The front end of a chiller's water tank needs a stand, which also carries the water filter. Please allow 25 N from the filled tank. The filter's bowl is screwed off by hand.

Datum: x from the tank's middle plane, to the right seen from the rear; y forward from the filter's flat back; z up from the drip pan's floor.

- The tank is 90 mm wide. Its lagged underside is at z 110.5, from y −66 forward. A 12 mm strap round tank and stand lies at y −17.5.
- M5 studs in the pan: x ±30, y 12.5.
- The filter's 12.2 mm hose barbs point to the rear at x 15, z 92.5 and x 29, z 63.5. Its M4 threads are at x 6 and 38, z 78.5.
- An 18 mm drain hose runs front to rear at x −21, z 39.5.

The pan can be wet. 1,500 stands a year.

One folded sheet can hold the tank on top and the filter in front. I use a Z, 90 mm wide like the tank: a foot to the front on the pan's studs, an upright web against the filter's back, and a 32 mm shelf to the rear. The strap passes under the shelf behind the web, away from the filter.

Galvanised steel stands the wet pan, and laser cutting with two folds needs no special tool for 1,500 a year. Left sharp, the cut edges could hurt the fingers round the filter's bowl or cut the strap round the shelf. So all edges are deburred on both faces, about 0.3 mm, before the sheet is folded.

The web is pierced for whatever crosses it: 14.2 mm for the filter's barbs, 4.5 mm for its screws, and 26 mm for the drain hose, which leaves 4 mm all round. That last hole makes the weakest section, 64 mm wide. With 25 N at the shelf's free edge, 31 mm from the web, it sees 25 × 31 / (64 × 1.52² / 6) = 31 MPa, low for steel. The hand that screws off the 46 mm bowl also twists the web, by about 3 N·m. If the web bears this alone, the shear at the same hole is 3 × 3000 / (64 × 1.52²) = 61 MPa, and together with the bending that makes √(31² + 3 × 61²) = 110 MPa. Soft galvanised sheet yields at about 140 MPa or more. So 1.52 mm sheet is enough.

CAD program (CadQuery, mm):

```python
"""Tank stand. The brief's datum lies at (-165, 477.52, 1.52) here; the axes point the same ways."""

import cadquery as cq

SIDES = (1, -1)
T_BASE = 1.52
BEND = 1.5
K_BASE = BEND + T_BASE
CLEAR_M4 = 4.5
CLEAR_M5 = 5.5
HOSE_D = 18
BARB_D = 12.2
X_TANK = -165
TANK_WIDE = 90
Z_TANK = (115, 268)
Z_SUMP = 59
JACKET = 3
Y_STANDS = (322, 476)
Z_STANDS = (Z_SUMP - JACKET, Z_TANK[0] - JACKET)
FILTER = cq.Vector(-143, 516, 86)
FILTER_IN, FILTER_OUT = ((FILTER.x + x, z) for x, z in ((-7, 94), (7, 65)))
DRAIN = (-186, 41)

STAND_STUDS = [(X_TANK + 30 * s, Y_STANDS[1] + 14) for s in SIDES]
FILTER_SCREWS = [(FILTER.x + 16 * s, FILTER.z - 6) for s in SIDES]


def stand(y, z0, z1, shelf):
    """A Z across the tank: its foot points to the front, its shelf to the rear."""
    foot_tip = y + 22
    rear = y + T_BASE
    shelf_tip = rear - shelf
    return (
        cq.Workplane("YZ", origin=(X_TANK - TANK_WIDE / 2, 0, 0))
        .moveTo(foot_tip, z0)
        .lineTo(y + K_BASE, z0)
        .tangentArcPoint((y, z0 + K_BASE), relative=False)
        .lineTo(y, z1 - K_BASE)
        .tangentArcPoint((y - BEND, z1 - T_BASE), relative=False)
        .lineTo(shelf_tip, z1 - T_BASE)
        .lineTo(shelf_tip, z1)
        .lineTo(rear - K_BASE, z1)
        .tangentArcPoint((rear, z1 - K_BASE), relative=False)
        .lineTo(rear, z0 + K_BASE)
        .tangentArcPoint((rear + BEND, z0 + T_BASE), relative=False)
        .lineTo(foot_tip, z0 + T_BASE)
        .close()
        .extrude(TANK_WIDE)
    )


def drills(plane, points, d):
    return plane.pushPoints(points).circle(d / 2).extrude(7, both=True)


web = cq.Workplane("XZ", origin=(0, Y_STANDS[1], 0))
foot = cq.Workplane("XY")

# All edges are deburred, about 0.3, before the sheet is folded; they are drawn sharp
result = (
    stand(Y_STANDS[1], T_BASE, Z_STANDS[1], 32)
    .cut(drills(web, [FILTER_IN, FILTER_OUT], BARB_D + 2))
    .cut(drills(web, [DRAIN], HOSE_D + 8))
    .cut(drills(foot, STAND_STUDS, CLEAR_M5))
    .cut(drills(web, FILTER_SCREWS, CLEAR_M4))
)
```
